- Datum: front joint face, z = 0, z to the rear, on the shaft axis.
- Job: carries a servo motor's rear bearing and centres the brake housing on the stator housing.
- Stator housing in front, bore 56; brake housing behind, starting at z = 4.5, bore 56. Both joints are sealed with O-rings 53 x 1.5. At the joints both housings are 62 square outside, with each corner recessed to leave flats 38.8 wide; the motor's four mounting bolts, on a circle of 70, need that room.
- Bearing 6001 (28 x 8), z = -3.5 to 4.5, must slide axially but not creep round; 60 N radially. An O-ring 28 x 1.5 is available for this.
- Behind it a wave washer 27 x 21 works at 1.5 high with 110 N.
- The 12 mm shaft passes through. A turning hub starts at z = 8.7; wire ends reach back to z = -6.7.
- Four M3 screws pass at (±16.5, ±28).
- A protective-earth terminal for M3, on the front side, needs bare metal.
- 20,000 a year.

Two spigots, a bearing boss and an earth seat on one 4.5 mm plate suit a die casting. It is painted first and then turned, which leaves joints and seats bare and true.

Each spigot is 55.97 across and 4.5 long. Its groove of 53.6 squeezes the 1.5 cord to 1.2, by 20%, and at least 1.3 of metal stays under it.

The bearing seat is 28.01, so the ring can slide. It ends at z = 6, which leaves the washer its 1.5. The creep O-ring lies in a groove of 30.5 at the bearing's middle, mostly within the plate, where the boss is best backed. The boss ends at z = 8, 0.7 short of the hub.

The earth seat is a pad 0.6 high, so a cutter can bare it without touching the web. Pad and plate give the M3 thread 5.1 of depth. Between boss and spigot the metal is cored out with at least 3 degrees of draft.

The part in build123d (millimetres):

```python
"""Rear shield."""

from math import cos, hypot, radians, sin, tan
from build123d import *

FRAME = 62
HALF = FRAME / 2
ARM_W, ARM_R, RECESS_R, RECESS_LEAN = 38.8, 2, 5.25, 1
FRONT_L = 9
HOUSING_L = 66.5
SHIELD_T = 4.5
TIE_X, TIE_Y = 16.5, 28
TIES = [(sx * TIE_X, sy * TIE_Y) for sy in (1, -1) for sx in (1, -1)]
M3 = 3
M3_CLEAR = 3.4
LEAD_IN, CAST_R = 0.5, 0.8
CAST_DRAFT = 1.5
CORE_DRAFT = 3
BORE_D, SPIGOT_PLAY, SPIGOT_L, SPIGOT_ID = 56, 0.03, 4.5, 51
SPIGOT_D = BORE_D - SPIGOT_PLAY
O_GROOVE_D, O_GROOVE_W, O_GROOVE_AT = 53.6, 2, 1.2
SHIELD_AT = FRONT_L + HOUSING_L
REAR_BEARING, REAR_BEARING_AT = (12, 28, 8, 17.1), 72
CREEP_GROOVE_D, CREEP_RING_AT = 30.5, REAR_BEARING_AT + REAR_BEARING[2] / 2
WAVE_ROOM = 1.5
WAVE_AT = REAR_BEARING_AT + REAR_BEARING[2]
REAR_BOSS_D, REAR_BOSS_L, REAR_HOLE_D, REAR_SEAT_PLAY = 34, 3.5, 14, 0.01
EARTH_R = 21.2
EARTH_ANGLE = 150
EARTH_PAD_D, EARTH_PAD_H = 6, 0.6


def polar(radius, angle):
    return radius * cos(radians(angle)), radius * sin(radians(angle))


def slope(length, angle):
    return length * tan(radians(angle))


def half_section(*points):
    """A closed profile of (radius, z) points, to be revolved about Z."""
    with BuildSketch(Plane.XZ) as section:
        Polygon(*points, align=None)
    return section.sketch


def body_outline():
    """The square with four recessed corners, which leave room for the mounting bolts."""
    arm = ARM_W / 2
    root = arm + slope(HALF - arm, RECESS_LEAN)
    corner = [Vector(HALF, arm), Vector(root, root), Vector(arm, HALF)]
    with BuildSketch() as outline:
        Polygon(*[p.rotate(Axis.Z, 90 * k) for k in range(4) for p in corner], align=None)
        fillet(outline.vertices().group_by(SortBy.DISTANCE)[0], RECESS_R)
        fillet([v for v in outline.vertices() if hypot(v.X, v.Y) > hypot(HALF, arm) - 0.01], ARM_R)
    return outline.sketch


def spigot_points(face, way):
    """The outside of a spigot with its O-ring groove, from the joint face to the tip."""
    r, groove = SPIGOT_D / 2, O_GROOVE_D / 2
    steps = [(r, 0), (r, O_GROOVE_AT), (groove, O_GROOVE_AT), (groove, O_GROOVE_AT + O_GROOVE_W),
             (r, O_GROOVE_AT + O_GROOVE_W), (r, SPIGOT_L - LEAD_IN), (r - LEAD_IN, SPIGOT_L)]
    return [(radius, face + way * z) for radius, z in steps]


def rear_bore_points():
    """The shield's bearing seat and shaft hole, from the front."""
    seat, floor = (REAR_BEARING[1] + REAR_SEAT_PLAY) / 2, WAVE_AT + WAVE_ROOM - SHIELD_AT
    return [(seat + LEAD_IN, -SPIGOT_L), (seat, LEAD_IN - SPIGOT_L), (seat, floor), (REAR_HOLE_D / 2, floor), (REAR_HOLE_D / 2, SHIELD_T + REAR_BOSS_L)]


def shield_body(stock=0):
    with BuildPart() as shield:
        extrude(body_outline(), SHIELD_T, dir=(0, 0, 1), taper=CAST_DRAFT)
        for face, way, boss in ((0, -1, SPIGOT_L), (SHIELD_T, 1, REAR_BOSS_L)):
            tip, lean = face + way * SPIGOT_L, slope(SPIGOT_L, CORE_DRAFT)
            revolve(half_section(*spigot_points(face, way), (SPIGOT_ID / 2, tip), (SPIGOT_ID / 2 - lean, face)), Axis.Z)
            revolve(half_section((0, face), (REAR_BOSS_D / 2 + lean, face), (REAR_BOSS_D / 2, face + way * boss), (0, face + way * boss)), Axis.Z)
        roots = shield.edges().filter_by(GeomType.CIRCLE).filter_by_position(Axis.Z, 0, SHIELD_T)
        fillet([e for e in roots if REAR_BOSS_D / 2 < e.radius < SPIGOT_ID / 2], CAST_R)
        with BuildSketch():  # the earth lug's seat, faced bare after painting
            with Locations(polar(EARTH_R, EARTH_ANGLE)):
                Circle(EARTH_PAD_D / 2)
        extrude(amount=-EARTH_PAD_H - stock, taper=CORE_DRAFT)
    return shield.part


with BuildPart() as shield:
    add(shield_body())
    revolve(half_section((0, -SPIGOT_L), *rear_bore_points(), (0, SHIELD_T + REAR_BOSS_L)), Axis.Z, mode=Mode.SUBTRACT)
    with Locations((0, 0, CREEP_RING_AT - SHIELD_AT)):
        Cylinder(CREEP_GROOVE_D / 2, O_GROOVE_W, mode=Mode.SUBTRACT)
    with Locations(*TIES):
        Hole(M3_CLEAR / 2)
    with Locations(polar(EARTH_R, EARTH_ANGLE)):
        Hole(M3 / 2)  # earth screw

result = shield.part
```
